Three links of a gripper finger meet at one elbow, and I'd like you to do the pin. Positions are from the middle plane, the same on both sides. Two cranks lie outermost, from 14.35 to 18.6 mm, with reamed 4 mm holes. They must turn together with the pin. The outer link turns on the pin in bushes from 10.25 to 14.25 mm, and the push link in bushes from 1.65 to 5.65 mm; all have a 4 mm bore and a thin PTFE lining that a rough pin would wear out.

At full grip the push link brings 209 N, the outer link 139 N and the crank pair 250 N; the motor's peak is 1.4 times that. The pin goes in from the front once the links are in place, and service must be able to take it out again. Indoor use, 600 pins a year.

Bending settles the material. With the cranks' pull far out and the push link near the middle, the moment reaches about 1,360 N·mm. That is 220 MPa on a 3.97 mm pin and some 310 MPa at peak, so I take 42CrMo4, bought tempered. It is turned, then ground for the bushes and nickel-plated.

The running length is 3.97 mm, free in the bushes. Under the head a 4 mm long land is 4.015 mm across. It presses into the front crank only, so the pin cannot turn there, yet slides through everything else by hand. Retaining compound fixes the rear crank to it.

The head is 7.8 mm across and 1.3 mm high. The shank is 37.2 mm, the distance over both cranks, with an M2.5 thread in its end for a cap and screw. That thread lies outside the most heavily bent stretch.

The part in CadQuery (millimetres):

```python
"""Elbow pin."""

import cadquery as cq

PITCH = {1.6: 0.35, 2: 0.4, 2.5: 0.45, 3: 0.5, 4: 0.7}
LEAD_IN = 0.3
PIN, PIN_FIT = 4, 0.03
PIN_PRESS = 0.015
PIN_LAND = 4
PIN_HEAD, PIN_HEAD_H = 7.8, 1.3
PIN_THREAD = 5.2
FLANGE_H = 0.75
SIDE_PLAY = 0.1  # at each flange
GAP = FLANGE_H + SIDE_PLAY
HOUSING_T = 12.5
LINK_T = 13.5
CRANK_T = (HOUSING_T + GAP, LINK_T + GAP, 18.6)  # boss, inner face, outer face


def hole(body, spot, d, depth):
    """A hole that starts at the spot and runs along +z."""
    return body.cut(cq.Workplane("XY", origin=spot).circle(d / 2).extrude(depth))


def tapped(body, spot, m, depth):
    """A blind thread, drilled two pitches deeper."""
    body = hole(body, spot, m, depth)
    return hole(body, spot, m - PITCH[m], depth + 2 * PITCH[m])


def turned(profile):
    """A piece about z from its half section, as (diameter, z)."""
    points = [(d / 2, z) for d, z in profile]
    return cq.Workplane("XZ").polyline(points).close().revolve(360, (0, 0), (0, 1))


half = CRANK_T[2]
head = PIN_HEAD_H
land = PIN_LAND

press, run, c, step = PIN + PIN_PRESS, PIN - PIN_FIT, LEAD_IN, half - land
pin = turned([(0, half + head), (PIN_HEAD - 2 * c, half + head), (PIN_HEAD, half + head - c), (PIN_HEAD, half),
              (press, half), (press, step), (run, step), (run, c - half), (run - 2 * c, -half), (0, -half)])
pin = tapped(pin, (0, 0, -half), 2.5, PIN_THREAD)

result = pin
```
